We cool a small turbo pump with a fan that blows at its side. This part holds the fan and is itself held by the pump's own bolts. Measure from the pump's axis and the top of the deck.
- It is clamped between the deck and the pump's foot, which is 91.5 mm across. Four M5 bolts sit on a 76 mm circle, the first 21.5° anticlockwise, seen from above, from the line that points away from the fan.
- The pump must stand level. Its body to be cooled is 64.5 mm high.
- Fan: 60 x 60 x 25 mm, 24 V, axis level, holes 50 x 50 mm for M3. Its outer face is about 95 mm from the pump's axis.
- A bought wire finger guard covers each face of the fan and is held by the fan's screws. The outer guard lies on the outside of this part, over its air opening.
- The fan's nuts sit behind its flanges. Those of the outer flange go in from the side, once the fan is in place.
- The fan's 4.5 mm lead leaves to one side and mustn't chafe.
- Room air of 5 to 35 °C; 500 a year; no dedicated tools.

One folded piece of 1.5 mm DC01 steel does this, laser cut and zinc plated against rust. Its floor ends in a disc of 91.5 mm, the same as the pump's foot, so the pump stands on one even thickness and no extra fixings are needed.

The upright is 65 mm wide and 66 mm high, with a 55 mm opening. The fan's centre is 34.5 mm above the deck, close to the middle of the pump's body. Its frame then starts at 4.5 mm, clear of the bend, which ends at 3 mm.

Two cheeks, folded up to 32 mm, stiffen the floor between pump and upright. Beside the fan's outer flange they are cut away below 20 mm, so that the lower nuts can be slid in; the upper nuts lie above the cheeks. One cheek has an 8 mm hole for a grommet, which keeps the lead off the sheet's edge.

The part in build123d (millimetres):

```python
"""Fan bracket."""

from build123d import *

CUT, FOOTED = Mode.SUBTRACT, (Align.CENTER, Align.MIN)
CLEAR = {3: 3.4, 4: 4.5, 5: 5.5, 6: 6.6, 8: 9}
BRACKET_T, BRACKET_W, BRACKET_X, BRACKET_H, FAN_Z = 1.5, 65, -96, 66, 34.5
FAN_PITCH = {60: 50, 92: 82.5}
BODY_D = 91.5


def facing(origin, z, x=None):
    return Plane(origin, x_dir=x, z_dir=z).location


def around(d, count, start=0, z=0):
    return [Rot(0, 0, start + 360 / count * k) * Pos(d / 2, 0, z) for k in range(count)]


def corners(dx, dy, place=Pos()):
    return [place * Pos(i * dx / 2, j * dy / 2) for i in (-1, 1) for j in (-1, 1)]


LEFT = (-1, 0, 0)
FRONT = (0, -1, 0)
REAR = (0, 1, 0)
FLIP = Rot(180, 0, 0)
TURBO_FAN = facing((BRACKET_X, 0, FAN_Z), LEFT, FRONT)
GROMMET = facing((-62, BRACKET_W / 2, 19), REAR, LEFT)
TURBO_BOLTS = [p * FLIP for p in around(76, 4, 21.5)]


def rod(d, z0, z1, mode=Mode.ADD):
    with Locations((0, 0, (z0 + z1) / 2)):
        Cylinder(d / 2, abs(z1 - z0), mode=mode)


def bore(d, z0, z1):
    rod(d, z0, z1, CUT)


def slab(dx, dy, z0, z1, x=0, y=0, mode=Mode.ADD):
    with Locations((x, y, (z0 + z1) / 2)):
        Box(dx, dy, abs(z1 - z0), mode=mode)


def channel(plane, width, height, length, t):
    """Sheet bent to a U; the inside radius is one thickness."""
    with BuildSketch(plane) as section:
        RectangleRounded(width, 3 * height, 2 * t, align=FOOTED)
        offset(amount=-t, mode=CUT)
        Rectangle(width, height, align=FOOTED, mode=Mode.INTERSECT)
    extrude(section.sketch, length / 2, both=True)


def fan_holes(size, z=0):
    return corners(FAN_PITCH[size], FAN_PITCH[size], Pos(0, 0, z))


t, x = BRACKET_T, BRACKET_X
with BuildPart() as bracket:
    channel(Plane.XZ, -2 * x, BRACKET_H, BRACKET_W - 4 * t, t)
    split(bisect_by=Plane.YZ, keep=Keep.BOTTOM)
    slab(t, BRACKET_W, 3 * t, BRACKET_H, x + t / 2)
    rod(BODY_D, 0, t)
    channel(Plane.YZ.offset(x + 29), BRACKET_W, 32, 26, t)  # cheeks
    for side in (-1, 1):
        slab(14, t, 20, 32, x + 9, side * (BRACKET_W - t) / 2)
    fillet(bracket.edges().filter_by(Axis.X).group_by(Axis.Z)[-1], 3)
    with Locations(TURBO_BOLTS):
        bore(CLEAR[5], -t, 0)
    with Locations(GROMMET):
        bore(8, -t, 0)
    with Locations(TURBO_FAN):
        bore(55, -t, 0)
        with Locations(fan_holes(60)):
            bore(CLEAR[3], -t, 0)

result = bracket.part
```
